- Carries the carriage of a beam that pushes aircraft across an outdoor deck.
- Datum: underside z = 0, x = 0 in the middle, y = 0 at mid-length.
- Bolted to two headers: M6 at x = ±66, y = ±659. A gutter drain below, at x = −64, y = 530, must stay open.
- Guide rail 20 mm wide and 1,340 mm long on the plane x = 26, centred at z = 109.5, M5 every 60 mm. Its blocks are 44 mm wide.
- Gear rack 20 × 20 mm on the plane x = −26, centred at z = 64.5. Five M6 screws enter its back, every 250 mm from y = −435.
- A rear stop screws on top: M5 at x = ±13, y = 650.
- The carriage's floor passes at z = 162.5.
- Load: 25 kg, and ±1.2 kN sideways at blocks 230 mm apart.
- Rail and rack need shelter from rain. 40 a year.

Two straight mounting faces, a foot and a roof, all 1.34 m long, call for an extrusion. The section is a hollow web 52 mm wide with 8 mm walls, on a 150 mm foot and under a 106 mm top flange.

The flange reaches 27 mm past each face. That roofs the 20 mm deep rack and the 17.5 mm high guide rail. Its underside at z = 134 clears the guide blocks by 2.5 mm. The top at 148 mm leaves 14.5 mm under the carriage.

The track is held only near its ends, but it is deep. With a second moment of about 14 × 10⁶ mm⁴, 25 kg in mid-span sags it by about 0.01 mm.

The wall takes the rail's M5 threads directly, ten turns deep. The rack's screws go in from the guide rail's side. Heads that bear on the guide rail's wall squeeze the hollow web: at 6 kN, usual for an M6, each bows that 8 mm aluminium wall in by about 0.2 mm. So the five holes in that wall are 13 mm wide and let the heads pass. M6 × 16 screws seat inside, on the rack's own wall, and reach 8 mm into the rack. A 17 mm hole in the foot keeps the drain open. The top has three T-grooves, and the stop's threads lie between them.

CAD program (CadQuery, mm):

```python
"""Track."""

import cadquery as cq

DEPTH = 1500
SETBACK, GAP = 3, 4
FACE_Y = DEPTH / 2 - SETBACK
MEMBER_W = 40
PAN = 34  # depth of doors and vent panels
FRAME_Y = FACE_Y - PAN - GAP  # front of the uprights
UPRIGHT_D = 30
BAY_Y = FRAME_Y - UPRIGHT_D
HEADER_TOP = 880
HEADER_Y = BAY_Y - MEMBER_W / 2
SHIM_T = 2
GUTTER_T = 1.5
GUTTER_FLOOR = HEADER_TOP + GUTTER_T
HOSES = {"Gutter": 25, "Hatch": 18}
RAILS = {12: (12, 8, 10, 25, 3, 6, 4.5), 15: (15, 15, 11, 60, 4, 7.5, 5.3), 20: (20, 17.5, 14.6, 60, 5, 9.5, 8.5)}
TRACK_X, TRACK_L, TRACK_H, TRACK_W, TRACK_WEB, TRACK_FOOT = -1358, 1344, 148, 106, 52, 150
TRACK_GROOVES, TRACK_BOLT_X, TRACK_UNDER = (-26, 0, 26), 66, GUTTER_FLOOR + SHIM_T
TRACK_RAIL_Z = 993
TRACK_RAIL_L = 1340
RACK_Z = 948
RACK_Y = 65
RACK_SCREW_YS = (-500, -250, 0, 250, 500)
REAR_STOP_Y = 650
CARRIAGE_CHAIN_AT = (-1459, -84)
CLEAR = {3: 3.4, 4: 4.5, 5: 5.5, 6: 6.6, 8: 9, 10: 11}
ON_BASE = (True, True, False)


def grid(us, vs):
    return [(u, v) for u in us for v in vs]


def both(size, middle=0):
    return (middle - size, middle + size)


def holes(plane, points, d, depth):
    """Round cutters from a workplane; a negative depth runs against its normal."""
    return plane.pushPoints(points).circle(d / 2).extrude(depth)


DRAINS = {"left": (-1422, 530), "rear": (-1240, 612), "right": (1410, 590), "overflow": (CARRIAGE_CHAIN_AT[0], 590), "sump": (10, -590)}
TAIL_BORES = {kind: d - 8 for kind, d in HOSES.items()}


def rail_holes(size, length):
    pitch = RAILS[size][3]
    count = int((length - size) // pitch) + 1
    return [(k - (count - 1) / 2) * pitch for k in range(count)]


REAR_STOP_PITCH = TRACK_GROOVES[-1]
FOOT_T, HEAD_T = 8, 14
WALL = 8
WEB_H = TRACK_H - HEAD_T - FOOT_T

foot = cq.Workplane("XY").box(TRACK_FOOT, TRACK_L, FOOT_T, centered=ON_BASE).edges("|Y and >Z").fillet(1)
web = cq.Workplane("XY", origin=(0, 0, FOOT_T)).box(TRACK_WEB, TRACK_L, WEB_H, centered=ON_BASE)
head = (
    cq.Workplane("XY", origin=(0, 0, TRACK_H - HEAD_T))
    .box(TRACK_W, TRACK_L, HEAD_T, centered=ON_BASE)
    .edges("|Y and >Z").fillet(2)
    .edges("|Y and <Z").fillet(1)
)
void = (
    cq.Workplane("XY", origin=(0, 0, FOOT_T))
    .box(TRACK_WEB - 2 * WALL, TRACK_L, WEB_H, centered=ON_BASE)
    .edges("|Y").fillet(2)
)
slots = (
    cq.Workplane("XY", origin=(0, 0, TRACK_H - 8))
    .pushPoints([(x, 0) for x in TRACK_GROOVES])
    .box(12, TRACK_L, 5.5, centered=ON_BASE)
)
mouths = (
    cq.Workplane("XY", origin=(0, 0, TRACK_H - 8))
    .pushPoints([(x, 0) for x in TRACK_GROOVES])
    .box(6, TRACK_L, 8, centered=ON_BASE)
)

track = (
    foot.union(web).union(head)
    .edges("|Y")
    .edges(cq.selectors.BoxSelector((-TRACK_WEB / 2 - 1, -1, FOOT_T - 1), (TRACK_WEB / 2 + 1, 1, FOOT_T + 1)))
    .fillet(3)
    .cut(void)
    .cut(slots)
    .cut(mouths)
)

under = cq.Workplane("XY")
side = cq.Workplane("YZ", origin=(TRACK_WEB / 2, 0, 0))
top = cq.Workplane("XY", origin=(0, 0, TRACK_H))
rack_screws = grid([RACK_Y + y for y in RACK_SCREW_YS], [RACK_Z - TRACK_UNDER])

track = (
    track
    .cut(holes(under, grid(both(TRACK_BOLT_X), both(HEADER_Y)), CLEAR[6], FOOT_T))
    .cut(holes(under, [(DRAINS["left"][0] - TRACK_X, DRAINS["left"][1])], TAIL_BORES["Gutter"], FOOT_T))  # over the drain
    .cut(holes(side, grid(rail_holes(20, TRACK_RAIL_L), [TRACK_RAIL_Z - TRACK_UNDER]), 5, -WALL))
    .cut(holes(side, rack_screws, CLEAR[6], -TRACK_WEB))
    .cut(holes(side, rack_screws, 13, -WALL))  # head and driver pass, to seat on the rack's own wall
    .cut(holes(top, grid(both(REAR_STOP_PITCH / 2), [REAR_STOP_Y]), 5, -HEAD_T))
)

result = track
```
